On each side of a trolley a wheel cluster spins on a fixed 10 mm axle. Something must keep the cluster from sliding inward along the axle until it hits the load deck.

Measure outward along the axle from the centre of the frame's upright, a round 16 mm tube that crosses the axle at right angles. The cluster's thrust washer, 20 mm in diameter, has its inner face at 25.8 mm. The axle is fixed by two flat ears that stick out of it beside the tube: 2.5 mm thick in the upright's direction, 14 mm across, and reaching out to 10 mm.

The frame's width scatters by a few tenths of a millimetre, and the washer must never be pinched. The part slides on from the axle's end. Side forces are small, and there is road dirt and water. 100,000 a year.

A sleeve on the axle between tube and washer is enough, and with small forces it can be plain polypropylene, moulded in one pull.

Its outer end is flat, 16 mm in diameter, for the washer to run on. It stops 0.5 mm short of the washer, so that the frame's scatter never pinches the cluster. The bore is 10.3 mm at its narrowest.

The inner end has to sit on a round tube with the axle's ears in the way. I give it a saddle of 8.1 mm radius that reaches about 3 mm round the tube, which also keeps the sleeve from turning with the washer. A slot 3.4 mm wide at its mouth runs across the saddle and clears the ears by 0.4 to 0.5 mm. The whole sleeve is 20.3 mm long and tapers slightly toward the tube, so it leaves the mould easily.

The model, in OpenSCAD:

```openscad
// Spacer. From its thrust face down to a saddle on the upright, notched for the axle's ears.

$fn = 96;

DRAFT = 0.6;
SLOPE = tan(DRAFT);
PLAY = 0.2; // between cluster and washer, and across the saddle
TUBE_D = 16;
TUBE_R = TUBE_D / 2;
EAR_T = 0.25;
EAR_REACH = TUBE_R + 2; // from the tube's centre
THRUST_T = 2;
UPRIGHT_X = 156;
CLUSTER_X = 208.5;
CARRIER_H = 24.5;
AXLE_D = 10;
SPACER_D = 16;
AXLE_BORE = 10.3;
SPACER_SADDLE = 3;
END_PLAY = 0.5; // at each spacer, for the scatter of the bent frame's width
THRUST_X = CLUSTER_X - CARRIER_H - PLAY - THRUST_T;

to_upright = THRUST_X - END_PLAY - UPRIGHT_X;
length = to_upright - TUBE_R + SPACER_SADDLE;

module tube() {
    translate([0, 0, -to_upright])
        rotate([0, 90, 0])
            cylinder(r = TUBE_R + PLAY / 2, h = 2 * SPACER_D, center = true);
}

module ears() {
    half = EAR_T * AXLE_D / 2 + END_PLAY;
    height = EAR_REACH + END_PLAY;
    translate([0, 0, -to_upright])
        rotate([90, 0, 0])
            linear_extrude(height = 2 * SPACER_D, center = true)
                polygon([
                    [-half, 0],
                    [half, 0],
                    [half - height * SLOPE, height],
                    [-half + height * SLOPE, height]
                ]);
}

module spacer() {
    difference() {
        rotate_extrude()
            polygon([
                [AXLE_BORE / 2, 0],
                [SPACER_D / 2, 0],
                [SPACER_D / 2 - length * SLOPE, -length],
                [AXLE_BORE / 2 + length * SLOPE, -length]
            ]);
        tube();
        ears();
    }
}

spacer();
```
